Each folding propeller blade of a small quadcopter swings on one of these, and we need 800,000 a year. From the motor's flat top upwards come a hub 0.9 mm thick and a blade eye 2 mm thick and 5.2 mm across, both with 2.6 mm holes. The motor's top is 2.2 mm thick, with a hole that is plain and 1.6 mm wide for its first 0.4 mm and tapped M1.6 below, and the windings lie close beneath it. The blade must swing freely while the part stays tight. At 7,900 rpm a 0.8 g blade, its centre of mass 38 mm from the shaft, pulls sideways with about 20 N. It is fitted from above.

Tight on the motor yet loose on the blade calls for a shoulder screw. The shoulder is 2.4 mm across and 3.2 mm long: 0.9 for the hub, 2 for the eye and 0.3 mm of end play. It seats on the motor's top, so tightening never pinches the blade.

The M1.6 end is 2.1 mm long, 1.7 mm of it threaded, in a 2.2 mm wall. It uses nearly all of the metal and cannot reach the windings. The 20 N acts about 1.9 mm above the seat, which makes 38 N mm. If the thread's 1.17 mm core carried that alone, it would see about 240 MPa; the clamped shoulder face takes part of it.

The shape alone does not keep the screw tight. So short a thread hardly stretches, and vibration and the swinging blade can work it loose, which would throw the blade. Each thread therefore gets a small drop of thread-locking adhesive before it is fitted, of a low-strength grade, so that the small hex socket can still undo it. Keep it off the shoulder, where it would stick the blade, and off any ABS, which it can crack. The adhesive must cure before the first flight, and a screw taken out to change a blade needs a fresh drop.

The head is 3.8 mm across, wider than the eye's hole, and only 1 mm high, with a 1.5 mm hex socket 0.8 mm deep. At 800,000 a year the screw is cold headed from C10C wire and its thread rolled, which wastes almost no steel. It is then blackened.

The part in CadQuery (millimetres):

```python
"""Blade screw. A shoulder screw; z = 0 is the shoulder's end, which passes through blade and hub and seats on the bell."""

import math

import cadquery as cq

MOTOR_THREAD = 1.6
EYE_H = 2
HUB_H = 0.9
BLADE_PLAY = 0.3
SHOULDER_D, BLADE_HEAD_D, BLADE_HEAD_H, BLADE_THREAD, BLADE_SOCKET = 2.4, 3.8, 1, 2.1, (1.5, 0.8)  # shoulder and thread; the thread is fitted with thread-locking adhesive
SHOULDER_H = HUB_H + EYE_H + BLADE_PLAY

under, thread = SHOULDER_H, MOTOR_THREAD / 2
screw = (
    cq.Workplane("XZ")
    .polyline([
        (0, -BLADE_THREAD), (thread, -BLADE_THREAD), (thread, 0), (SHOULDER_D / 2, 0), (SHOULDER_D / 2, under), (BLADE_HEAD_D / 2, under),
        (BLADE_HEAD_D / 2, under + BLADE_HEAD_H - 0.35), (BLADE_HEAD_D / 2 - 0.45, under + BLADE_HEAD_H), (0, under + BLADE_HEAD_H),
    ])
    .close()
    .revolve(360, (0, 0), (0, 1))
    .copyWorkplane(cq.Workplane("XY", origin=(0, 0, under + BLADE_HEAD_H)))
    .polygon(6, BLADE_SOCKET[0] / math.cos(math.pi / 6))
    .cutBlind(-BLADE_SOCKET[1])
)

result = screw
```
